Water spilled on top of an autoclave must not reach the electrics through the opening where the hot vessel comes up, and the deck must rest softly on the vessel's lugs there, for instance when a loaded basket of 75 N is put down on it. With the vessel's axis and the deck's top face as datum, a 344 mm diameter rim stands in the middle and a 36 mm post 195 mm to each side, all at up to 134 °C; the deck is 1.5 mm thick, its single opening follows them at a distance of 4 mm, with the four corners where the outlines round rim and posts meet rounded to a radius of 8 mm, and the lugs' flat tops lie 6.5 mm down around the posts. A switch head on the deck begins 26 mm from the centre of the left post, and 600 seals are needed a year, resistant to ethanol.

The gap runs round three hot round parts that almost touch, so one moulding closes all of it; separate rings would leave joints where rim and post are 5 mm apart. Silicone stands the 134 °C and the ethanol, and is soft enough to be pulled off the mould over the undercut of its groove.

That groove is 1.5 mm wide and 3 mm deep, and snaps onto the deck's edge. The lip above it ends 25 mm from the post's centre, 1 mm short of the switch head.

The three bores are 0.6 mm smaller in radius than the metal. The 4.6 mm of rubber between metal and deck is therefore squeezed to 4 mm, about 13 %, and stays tight.

Round each post a collar reaches 5 mm below the deck and stands on the lug, so weight put down there goes into the lugs through rubber. Elsewhere the lower lip is only 2 mm thick and hangs 3 mm clear of the lugs.

The part in OpenSCAD (millimetres):

```openscad
// Deck seal. Its groove takes the deck's edge; it keeps spills out, and carries the deck on the lugs.

$fn = 360;

DECK_T = 1.5;
RIM_R = 172;
// the deck keeps clear of the hot lugs, rim and posts
DECK_AIR = 5;
DECK_GAP = 4;
SEAL_LIP = 3;
SEAL_SQUEEZE = 0.6;
POST_X = 195;
POST_R = 18;
LOWER_LIP_T = 2;
eps = 0.01;

// An outline round the rim and both posts.
module mouth(gap) {
    fillet_r = 12 - gap;
    offset(r = -fillet_r) offset(delta = fillet_r) {
        circle(RIM_R + gap);
        for (x = [-POST_X, POST_X])
            translate([x, 0]) circle(POST_R + gap);
    }
}

// A hole through the full height of the seal.
module hole(r) {
    translate([0, 0, -DECK_T - DECK_AIR - eps])
        cylinder(r = r, h = 2 * DECK_T + DECK_AIR + 2 * eps);
}

module seal() {
    difference() {
        union() {
            linear_extrude(DECK_T) mouth(DECK_GAP + SEAL_LIP);
            translate([0, 0, -DECK_T])
                linear_extrude(DECK_T) mouth(DECK_GAP);
            translate([0, 0, -DECK_T - LOWER_LIP_T])
                linear_extrude(LOWER_LIP_T) mouth(DECK_GAP + SEAL_LIP);
            for (x = [-POST_X, POST_X])
                translate([x, 0, -DECK_T - DECK_AIR])
                    cylinder(r = POST_R + DECK_GAP + SEAL_LIP, h = DECK_AIR - LOWER_LIP_T);
        }
        for (x = [-POST_X, POST_X])
            translate([x, 0, 0]) hole(POST_R - SEAL_SQUEEZE);
        hole(RIM_R - SEAL_SQUEEZE);
    }
}

seal();
```
